The shaft ties a drone motor's rotor and propeller to the bearings. Heights in mm from the motor's mounting face:

- Bearings of 5 bore at 3 to 8 and 19 to 24; their inner rings are 6.9 outside, and the shaft must slide through both.
- A 5 x 1 O-ring on the upper ring, squeezed to 0.8, preloads them.
- The rotor's aluminium bell, bore 5.00, sits from 26 to 30.5 and must stay fixed.
- On it stands a propeller hub, 8 high with a 5.1 bore, under an M5 lock nut 7.1 high.
- Below, an M3 x 6 screw with a 0.5 washer must pass the lift to the lower inner ring without going through rubber.

45 N of lift, 14,500 rpm, outdoors. 8,000 a year.

Small, round and loaded along its axis, this is a turned part. Stainless steel 420 resists damp and can be hardened; the bearing journal and the bell's seat are then ground together, so that they run true to each other.

The journal is 4.99 mm and slides through both inner rings. Its lower end stops at 3 mm, flush with the lower ring, so the washer seats on both and carries the lift metal to metal. The end is drilled 2.5 mm, 9 mm deep, and tapped M3 for 7 mm, of which the screw uses 5.5 mm. The 3 mm bore in the program only stands for the thread's outside diameter; cut at that size, it would leave the screw nothing to grip.

A 6.8 mm collar starts at 24.8 mm, which leaves the O-ring its 0.8 mm, and ends at 26 mm under the bell. Above it the seat is 5.03 mm, a press fit in the 5.00 mm bore. The plain 5 mm end, for the M5 thread, stands 16 mm above the bell: 15.1 mm for hub and nut, and a little over. A 2 mm hole, 6 mm deep, enters the top.

The part in CadQuery (millimetres):

```python
"""Rotor shaft."""

import cadquery as cq

TUBE_TOP = 24
BEARING_BORE = 5
LOWER_BEARING_Z = 3
JOURNAL_D = BEARING_BORE - 0.01
RING_TOP = 26
BELL_ROOF = RING_TOP
SEAT_Z = 30.5
SHAFT_D = 5
SHAFT_TOP = 46.5
SHAFT_PRESS = 0.03
COLLAR_D, SHAFT_TAP, SHAFT_DRILL, SHAFT_HOLLOW_D, SHAFT_HOLLOW, SHAFT_BEVEL = 6.8, 7, 9, 2, 6, 0.5
ORING_SQUEEZED = 0.8
SHAFT_Z = LOWER_BEARING_Z  # the washer seats on the shaft's end and on the lower inner ring, and takes the lift
COLLAR_Z = TUBE_TOP + ORING_SQUEEZED  # the O-ring between collar and upper inner ring only preloads the bearings
LEAD_IN = 0.3


def half_section(points):
    """A section (radius, z) to revolve about Z."""
    return cq.Workplane("XZ").polyline(points).close()


journal, press = JOURNAL_D / 2, (SHAFT_D + SHAFT_PRESS) / 2
shaft = half_section([
    (0, SHAFT_Z), (journal - LEAD_IN, SHAFT_Z), (journal, SHAFT_Z + LEAD_IN), (journal, COLLAR_Z), (COLLAR_D / 2, COLLAR_Z), (COLLAR_D / 2, BELL_ROOF), (press, BELL_ROOF),
    (press, SEAT_Z - 0.5), (SHAFT_D / 2, SEAT_Z), (SHAFT_D / 2, SHAFT_TOP - SHAFT_BEVEL), (SHAFT_D / 2 - SHAFT_BEVEL, SHAFT_TOP), (0, SHAFT_TOP)
]).revolve(360, (0, 0), (0, 1))
shaft = shaft.faces(">Z").workplane().cskHole(SHAFT_HOLLOW_D, SHAFT_HOLLOW_D + 2 * LEAD_IN, 60, SHAFT_HOLLOW)
# M3 for the retaining screw
shaft = shaft.faces("<Z").workplane().cskHole(3, 3.2, 60, SHAFT_TAP)
shaft = shaft.faces("<Z").workplane().hole(2.5, SHAFT_DRILL)

result = shaft
```
